The lid of a laser cutter is a folded skin, 1.5 thick and open at both ends. This part closes and stiffens an end. Datum: the skin's outer surface.

- Side view of the skin: a front face 237 high, then a slope that rises 35 over 215, then a flat top back to 708 from the front. The skin's inturned edges close the bottom of the front and the back of the top.
- Lies flush with the skin's side edge, joined for good.
- With the lid shut, a fixed support reaches in from the side under the slope. It is 24 wide, centred 100 up the slope from the front, and its top is 16.5 below the skin's surface.
- A plate 5 thick, which carries a guard switch's magnet, is welded to the inner face from 28 to 68 up the slope. Its top is also 16.5 below the skin's surface.
- One design for both ends.
- Visible when the lid is open; painted.
- 600 a year.

Folding the ends from the skin itself would mean relief cuts at every crease, and flanges that get in each other's way on the brake. A separate strip avoids that. It is laser-cut flat from 1.5 mm DC01, the same gauge as the skin, so the edge weld heats both alike.

The strip follows the inside of the skin at an even depth of 18.5, round the front, slope and top. Standing on edge, it stiffens the side of the thin skin. Its ends stop at the inturned edges. It reaches 20 below the skin's surface, so the magnet's plate meets it over 3.5 of its 5.

Where the support reaches in, a notch 34 wide leaves 5 on each side and 5 above. About 10 mm of strip remains there, its weakest place. With no bends and plain faces, the same piece fits both ends.

The part in build123d (millimetres):

```python
"""Lid cheek, placed as in the shut lid.

x = 0 is the middle of its thickness. y counts from the skin's outer front face,
z from the machine's floor, 638 below the skin's lower edge.
"""

import math
from build123d import *

X, Y, Z = Vector(1, 0, 0), Vector(0, 1, 0), Vector(0, 0, 1)
CUT = Mode.SUBTRACT
THIN = 1.5
SEAM_Z = 635
BROW_Z = 875
TOP_Z = 910
CREASE_Y = 215
SLOPE_ANGLE = math.degrees(math.atan2(TOP_Z - BROW_Z, CREASE_Y))
SLOPE = Location((0, 0, BROW_Z), (SLOPE_ANGLE, 0, 0))  # y runs up the sloping top from the brow
LID_EDGE = 20
HINGE_Y = 710
LID_END, LID_LOW = HINGE_Y - 2, SEAM_Z + 3
LID_BUFFER_AT = (750, 100)
LID_BUFFER_H = 15
REST_TAB = 24
REST_TOP = -THIN - LID_BUFFER_H


def square_to(axis, level):
    """The sketch plane at that level of an axis: (y, z) on X, (x, z) on Y, (x, y) on Z."""
    return Plane.YZ.offset(level) if axis == X else Plane.XZ.offset(-level) if axis == Y else Plane.XY.offset(level)


def prism(axis, outline, start, end, radius=0, mode=Mode.ADD):
    """Sketches an outline, rounds its corners and extrudes it along an axis."""
    with BuildSketch(square_to(axis, start)) as profile:
        Polygon(*outline, align=None)
        if radius:
            fillet(profile.vertices(), radius)
    extrude(profile.sketch, end - start, dir=axis, mode=mode)


def brick(xs, ys, zs, mode=Mode.ADD, on=Location()):
    with Locations(on * Pos(sum(xs) / 2, sum(ys) / 2, sum(zs) / 2)):
        Box(abs(xs[1] - xs[0]), abs(ys[1] - ys[0]), abs(zs[1] - zs[0]), mode=mode)


def span(size, middle=0):
    return middle - size / 2, middle + size / 2


def beside(path, gap):
    """The path that runs a gap to the left of another."""
    points = [Vector(*p) for p in path]
    lefts = [Z.cross(b - a).normalized() for a, b in zip(points, points[1:])]
    moved = [p + (a + b) * (gap / (1 + a.dot(b))) for p, a, b in zip(points, lefts[:1] + lefts, lefts + lefts[-1:])]
    return [(p.X, p.Y) for p in moved]


def roof_line(end, low=SEAM_Z):
    """The outer face from the rear, over the slope and down the front."""
    return [(end, TOP_Z), (CREASE_Y, TOP_Z), (0, BROW_Z), (0, low)]


line = roof_line(LID_END - THIN, LID_LOW + THIN)
with BuildPart() as cheek:
    prism(X, beside(line, THIN) + beside(line, LID_EDGE)[::-1], *span(THIN), 2)
    brick(span(THIN), span(REST_TAB + 10, LID_BUFFER_AT[1]), (-2 * LID_EDGE, REST_TOP + 5), CUT, SLOPE)  # clears the fixed support

result = cheek.part
```
